A hinged carrier holds three magnets against a tank wall. Origin on the hinge axis at mid-height, x outward, y up, mm.

- Magnets, 45 across, sit 2 ahead of the carrier at x = 10, y = 0 and ±123. Each rocks on a sleeve 7 across.
- Hinge leaves lie behind, with M4 at x = 19, y = ±59 and ±78. Their knuckles reach x = 5.75 and end 0.25 behind the carrier's back.
- When it swings in, the carrier lands on the frame's edge, x −9 to −6, which ends at y = ±122. When it swings out, it lands on two horns of the frame behind it, at y = ±97.
- Bumper bars lie behind, with M3 at x = 3.5 and 16.5, y = ±138. Either may be knocked back with 100 N.
- A contact switch, 8 across, stands on the front at (7.5, −84) and pushes back on the carrier. Its housing takes 2.2 mm screws from behind at (13, −91.5) and (19, −91.5).

One design must serve both sides of the frame. 60 a year; damp.

The knock on a bumper bar sizes this part. At worst, with no help from the frame's horns, it bends the strip over the outer hinge bolt, 60 mm away: 100 × 60 = 6,000 N mm. A 3 mm strip 22 mm wide, less its 4.3 mm hole, sees 6,000/(17.7 × 3²/6) = 226 MPa. 7075-T6 yields at about 500, so it springs back. I rout it from sheet and anodise it.

The strip starts at x = 8.5, clear of the knuckles. At each end it widens to a 44 mm pad, which backs the magnet and reaches inward over the frame's edge to make the stop. The middle magnet needs only a 22 mm pad.

The sleeves get 7.3 mm holes, so the magnets can rock. The bumper screws lie under the end magnets, with 2 mm of room, so they are countersunk. A 9 mm square tongue backs the switch. For the other side, the rail is turned half a turn.

CAD program (build123d, mm):

```python
"""Rail. Z = 0 is its back, 6 mm ahead of the hinge axis; the magnets lie toward +Z."""

from build123d import *

PLATE = 3
CLEAR = {2: 2.3, 2.2: 2.5, 3: 3.3, 4: 4.3}
CSK_M3 = 6.8
SLEEVE_HOLE = 7.3
MAGNET_PITCH, MAGNET_X = 123, 10
HINGE_Y = 68.5
HINGE_HOLE_X, HINGE_HOLE_PITCH = 19, 19
RAIL_IN, RAIL_W, PAD_D, MIDDLE_PAD_D = 8.5, 22, 44, 22  # the end pads land on the frame's edge
SKID_Y = 138
SKID_SCREW_X = 6.5
SWITCH_SCREWS = [(-6, -13.5), (0, -13.5)]
SWITCH_AT = (-11.5, -6)
SWITCH_PAD = 9
SWITCH_PAD_R = 1.5
HINGE_HOLES = [s * HINGE_Y + t * HINGE_HOLE_PITCH / 2 for s in (-1, 1) for t in (-1, 1)]
MAGNET_Y = (-MAGNET_PITCH, 0, MAGNET_PITCH)

with BuildPart() as rail:
    with BuildSketch() as plan:
        with Locations((RAIL_IN + RAIL_W / 2, 0)):
            Rectangle(RAIL_W, 2 * MAGNET_PITCH)
        with Locations((MAGNET_X, 0)):
            Circle(MIDDLE_PAD_D / 2)
            with GridLocations(0, 2 * MAGNET_PITCH, 1, 2):
                Circle(PAD_D / 2)
        fillet([v for v in plan.vertices() if min(abs(v.X - RAIL_IN), abs(v.X - RAIL_IN - RAIL_W)) < 0.01], 4)
        with Locations((HINGE_HOLE_X, HINGE_HOLES[0])), Locations(SWITCH_AT):  # carries the switch
            RectangleRounded(SWITCH_PAD, SWITCH_PAD, SWITCH_PAD_R)
        fillet([v for v in plan.vertices() if abs(v.X - RAIL_IN) < 0.01 and abs(v.Y - HINGE_HOLES[0] - SWITCH_AT[1]) < SWITCH_PAD], SWITCH_PAD_R)
        with Locations(*[(MAGNET_X, y) for y in MAGNET_Y]):
            Circle(SLEEVE_HOLE / 2, mode=Mode.SUBTRACT)
        with Locations(*[(HINGE_HOLE_X, y) for y in HINGE_HOLES]):
            Circle(CLEAR[4] / 2, mode=Mode.SUBTRACT)
        with Locations((HINGE_HOLE_X, HINGE_HOLES[0])), Locations(*SWITCH_SCREWS):
            Circle(CLEAR[2.2] / 2, mode=Mode.SUBTRACT)
    extrude(amount=PLATE)
    with Locations((MAGNET_X, 0, PLATE)), GridLocations(2 * SKID_SCREW_X, 2 * SKID_Y, 2, 2):
        CounterSinkHole(CLEAR[3] / 2, CSK_M3 / 2, counter_sink_angle=90)

result = rail.part
```
